The roller head of a robot vacuum floats on two ABS stubs of 5 mm diameter, each lying in an open half bearing of 5.25 mm in the chassis, and something has to keep each stub down while it rocks between -2.5° and 6°. Taking the stub's axis as datum, the chassis saddle is flat at axis height, 6.4 mm wide along the stub and 6 mm long to each side of it; a post of the same height stands 13 mm ahead with a pilot hole for a 2.9 mm screw, and the head's moving arm passes 3.6 mm from the saddle's middle. If the roller jams at one end, the stub pulls with up to 16 N in any direction, in dust and hair and without grease; yearly need, 200,000.

The stub must turn dry, so the cap is acetal and forms the upper half of the bearing itself. It is a flat bar, 6.4 mm wide and 3.4 mm thick, which leaves 0.4 mm to the moving arm. One screw holds it.

The half bearing matches the chassis at 5.25 mm, which gives the stub 0.25 mm of play. It cuts deep into the bar, so a rounded hump above restores 1.9 mm of material over the stub.

The weakest section is at the screw hole. An upward pull of 16 N has a lever of 13 mm there, or 208 N mm. The remaining 3.2 x 3.4 mm section has a modulus of 6.2 mm³, so the stress is 34 MPa, about half of acetal's yield strength. The bar runs on past the screw, so its end bears on the post and the screw can hold the other end down. The mould needs no slide.

CAD program (build123d, mm):

```python
"""Pivot cap. Drawn about the head's pivot."""

from math import radians, tan
from build123d import *

DRAFT = 1
BIG, SMALL = 2.9, 2.2  # thread-forming screws
CLEAR = {BIG: 3.2, SMALL: 2.5}
HEAD_PIVOT = (26, 20)
STUB_D = 5
CAP_SCREW_Y = 39
CAP_T = 3.4


def rect(x0, x1, y0, y1, r=0):
    with BuildSketch() as sketch:
        with Locations(((x0 + x1) / 2, (y0 + y1) / 2)):
            RectangleRounded(abs(x1 - x0), abs(y1 - y0), r) if r else Rectangle(abs(x1 - x0), abs(y1 - y0))
    return sketch.sketch


def disc(at, d):
    with BuildSketch() as sketch:
        with Locations(at):
            Circle(d / 2)
    return sketch.sketch


def outline(*points):
    """A closed outline; an item [(x, y)] is the middle of an arc between its neighbours."""
    corners = zip(points, points[1:] + points[:1], points[2:] + points[:2])
    face = Face(Wire([Edge.make_three_point_arc(a, b[0], c) if isinstance(b, list) else Edge.make_line(a, b) for a, b, c in corners if not isinstance(a, list)]))
    return Sketch([face if face.normal_at().Z > 0 else -face])


def prism(sketches, z0, z1, lean=DRAFT, on=Plane.XY):
    """Extrusions from z0 to z1 that narrow toward z1 by the draft angle."""
    base = on.offset(z0)
    way, solids = base.z_dir * (1 if z1 > z0 else -1), []
    for sketch in sketches if isinstance(sketches, list) else [sketches]:
        for face in sketch.faces():
            solid = Solid.extrude(base * face, way * abs(z1 - z0))
            sides = [f for f in solid.faces() if abs(f.normal_at().dot(way)) < 0.01]
            solids.append(solid.draft(sides, Plane(base.origin, z_dir=way), lean) if lean else solid)
    return solids


def pad(*args, **words):
    add(prism(*args, **words))


def pocket(*args, **words):
    add(prism(*args, **words), mode=Mode.SUBTRACT)


def turned(*points, arc=360):
    """A solid of revolution about z from its (radius, z) outline."""
    return Solid.revolve(Plane.XZ * outline(*points).face(), arc, Axis.Z)


def bores(places, d, z0, z1, lead=0.3, on=Plane.XY, lean=0):
    """Cored holes from their mouth at z0, which has a lead-in, to z1."""
    way = 1 if z1 > z0 else -1
    pin = turned((0, z0), (d / 2 + lead, z0), *([(d / 2, z0 + way * lead)] if lead else []), (d / 2 - abs(z1 - z0) * tan(radians(lean)), z1), (0, z1))
    add([on.location * Pos(*at) * pin for at in places], mode=Mode.SUBTRACT)


ALONG_X = Plane.YZ  # sketches in (y, z)
O = (0, 0)

reach = CAP_SCREW_Y - HEAD_PIVOT[0]
with BuildPart() as cap:
    pad(rect(-3.2, 3.2, -6.5, reach + 3.6, 1), 0, CAP_T)
    pad(disc(O, STUB_D + 4) & rect(-6, 6, 0.5, 6), -3.1, 3.1, 0, ALONG_X)
    pocket(disc(O, STUB_D + 0.25), -4, 4, 0, ALONG_X)
    bores([(0, reach)], CLEAR[BIG], 0, CAP_T, 0)

result = cap.part
```
